- Outer length of a drone's folding arm, between the hinge fitting and the motor pod.
- Distances run outward from its inboard end, which butts on the hinge fitting. That fitting's spigot enters 40 mm and will be turned to suit the bore.
- The pod's split clamp, for 40 mm round, covers 180 to 227 mm. The rotor's axis is at 279 mm and must stand upright.
- A lock sleeve surrounds the arm. When locked, its bore is 43.4 mm over the first 14 mm, then 40.4 mm up to 19 mm. To unlock, it slides 51 mm outward.
- Two power leads and a signal pair pass inside.
- Load: 150 N upward at the rotor, plus 5 N m of motor torque.
- Outdoors, in spray. 240 a year.

The pod's clamp asks for 40 mm round and the sleeve for a smooth outside, so plain drawn tube does the job: 6061-T6, 40 × 1.5 mm, sawn to 227 mm and anodised.

The largest moment is at the inboard end, 150 N × 279 mm = 42 N m. With rivet holes at top and bottom the section there sees about 28 MPa, far below yield.

Four 3.3 mm holes ring the tube 8 mm from that end, for rivets that back up the glued spigot. Their heads lie under the sleeve's wide bore, and the narrow lip beyond never slides back over them. At the other end two cross holes, at 191 and 201 mm, let rivets pin the pod, so it can't turn in its clamp and tilt the rotor. All are drilled in one jig, which keeps the two ends in line with each other.

The part in FreeCAD (millimetres):

```python
"""Outer tube.

X runs outward along the arm from the drone's centre, so the tube's inboard end lies at X = 371. Z is up.
"""

import FreeCAD as App
import Part
from FreeCAD import Vector

LEFT = Vector(0, 1, 0)
UP = Vector(0, 0, 1)
RIVET_HOLE = 3.3
FOLD_R = 345
ARM_D, ARM_WALL = 40, 1.5
POD_RIVETS = (562, 572)
TONGUE_RIVETS = 379  # a ring of four under the sleeve: they set the rotor's axis upright and back up the bond
FLANGE_L = 26
OUTER_R = (FOLD_R + FLANGE_L, 598)


def cross_hole(centre, along, d, across):
    """A hole right through a tube or boss."""
    return Part.makeCylinder(d / 2, across + 2 * d, centre - along * (across / 2 + d), along)


OUTER_HOLES = [*(cross_hole(Vector(r, 0, 0), LEFT, RIVET_HOLE, ARM_D) for r in POD_RIVETS),
               *(cross_hole(Vector(TONGUE_RIVETS, 0, 0), way, RIVET_HOLE, ARM_D) for way in (LEFT, UP))]
d = ARM_D
wall = ARM_WALL
ends = OUTER_R

start = Vector(ends[0], 0, 0)
length = ends[1] - ends[0]
outside = Part.makeCylinder(d / 2, length, start, Vector(1, 0, 0))
inside = Part.makeCylinder(d / 2 - wall, length, start, Vector(1, 0, 0))
piece = outside.cut(inside)
for hole in OUTER_HOLES:
    piece = piece.cut(hole)

result = piece
Part.show(result)
```
